An exhibition model has a round hatch of 100 mm radius in its rear dome, closed by a flat cap with six M4 screws on 120 mm radius. Keep gallery dust out of this joint and stop the cap from rattling. The cap's inner face has a recess 2 mm deep between 50 and 113 mm radius, and outside that it lies directly on the dome. There is no water or pressure. The cap comes off now and then for inspection, and the seal should stay on it. Two are needed each year.

The screws pull the cap down on its rim, so the recess alone sets the squeeze. A 3 mm foam closes to 2 mm there, a third of its height, which takes up an uneven spun dome without loading the six screws much.

The ring runs from 102 to 112 mm radius. That keeps it 2 mm outside the hatch's edge, so it presses on metal all round, and 1 mm inside the recess's wall, so it has room to spread. The screws pass outside it and it needs no holes.

I cut it by laser from self-adhesive sheet as one closed ring. It has no joint to leak dust, and it stays on the cap when that is taken off.

The part in build123d (millimetres):

```python
"""Cap gasket."""

from build123d import *

CAP_GASKET = (102, 112)
FOAM_T = 3


def drawn(plane, points, grow=0):
    """A closed outline as a sketch."""
    if sum(a[0] * b[1] - a[1] * b[0] for a, b in zip(points, [*points[1:], points[0]])) < 0:
        points = points[::-1]
    with BuildSketch(plane) as sketch:
        Polygon(*points, align=None)
        if grow:
            offset(amount=grow, kind=Kind.INTERSECTION)
    return sketch.sketch


def turned(points, half=180, mode=Mode.ADD, middle=0):
    """Revolves an outline of (radius, z) about Z, so far to each side of an angle."""
    revolve(drawn(Plane.XZ, points).rotate(Axis.Z, middle - half), Axis.Z, 2 * half, mode=mode)


def ring(r0, r1, z0, z1, half=180, mode=Mode.ADD, middle=0):
    turned([(r0, z0), (r1, z0), (r1, z1), (r0, z1)], half, mode, middle)


def flat_ring(r0, r1, thickness):
    with BuildPart() as piece:
        ring(r0, r1, 0, thickness)
    return piece.part


result = flat_ring(*CAP_GASKET, FOAM_T)
```
